Two joints in a gripper's housing must keep out dust and splashed water, and keep gear grease in. At each joint one face has a groove 3 mm wide and 0.8 mm deep, and a flat metal face closes it, though along the thin walls that face covers only the groove's outer 1.6 mm; the two faces touch outside the groove. Measured from the housing's centre, the groove's middle line follows a cross-shaped outline with straight runs at x = ±43.1 and ±37.6 mm and at y = ±21.1 and ±28.6 mm. Its outward bends have a radius of 2.4 mm and its inward bends 3 mm. One of the grooves faces downward while the gripper is put together. Design the seal that lies in it; we use 3,000 a year.

The groove turns twelve times on tight bends, so I cut the seal to its shape in one piece instead of coaxing a cord round it. Nitrile stands the grease. A steel-rule die cuts it from 1 mm sheet, and the die is cheap enough for 3,000 a year.

At 1 mm thick in a 0.8 mm groove it is squeezed by a fifth, and the metal faces set that squeeze, not the screws. Rubber keeps its volume, so it needs somewhere to go. I make the ring 2 mm wide: 2 mm² of section in a groove of 2.4 mm², which spreads to about 2.5 mm where the face covers it fully. Along the thin walls the face presses only the ring's outer 1.5 mm. The ring lies 0.1 mm from the groove's outer wall, so it bulges inward into the 0.9 mm left free. The sheet has an adhesive back, which holds the ring in the groove that faces down.

The model, in build123d:

```python
"""Housing gasket. Cut to its groove's shape from sheet with an adhesive back, and stuck into the groove."""

from build123d import *

LENGTH, WIDTH = 95, 62
NOTCH = 7.5
NOTCH_X, NOTCH_Y = LENGTH / 2 - NOTCH, WIDTH / 2 - NOTCH
GASKET_T = 1
GASKET_PLAY = 0.1
JOINT_GASKET_W = 2
GROOVE_W, GROOVE_LAND = 3, 0.9  # the housings meet metal to metal outside the groove
GROOVE_TIP, GROOVE_HOLLOW = 2.4, 3  # bends of the groove's middle line
PLATE_T = 2
GUIDE_L = LENGTH - 2 * PLATE_T


def all_round(quarter):
    """A whole outline, anticlockwise, from the corners of its first quarter."""
    half = quarter + [(-x, y, r) for x, y, r in reversed(quarter)]
    return half + [(-x, -y, r) for x, y, r in half]


def seal_line(out):
    """The middle line of the housing gaskets' groove, moved so far outward."""
    by = GROOVE_LAND + GROOVE_W / 2 - out
    tip, hollow = GROOVE_TIP + out, GROOVE_HOLLOW - out
    return all_round([(GUIDE_L / 2 - by, NOTCH_Y - by, tip), (NOTCH_X - by, NOTCH_Y - by, hollow), (NOTCH_X - by, WIDTH / 2 - by, tip)])


JOINT_GASKET_OUTER, JOINT_GASKET_INNER = (seal_line(GROOVE_W / 2 - GASKET_PLAY - by) for by in (0, JOINT_GASKET_W))


def outline(corners, z=0):
    with BuildSketch(Plane.XY.offset(z)) as sketch:
        Polygon(*[c[:2] for c in corners], align=None)
        for radius in sorted({c[2] for c in corners} - {0}):
            spots = [Vector(x, y) for x, y, r in corners if r == radius]
            fillet([v for v in sketch.vertices() if any((Vector(v) - s).length < 1e-4 for s in spots)], radius)
    return sketch.sketch


with BuildPart() as gasket:
    extrude(outline(JOINT_GASKET_OUTER) - outline(JOINT_GASKET_INNER), GASKET_T)

result = gasket.part
```
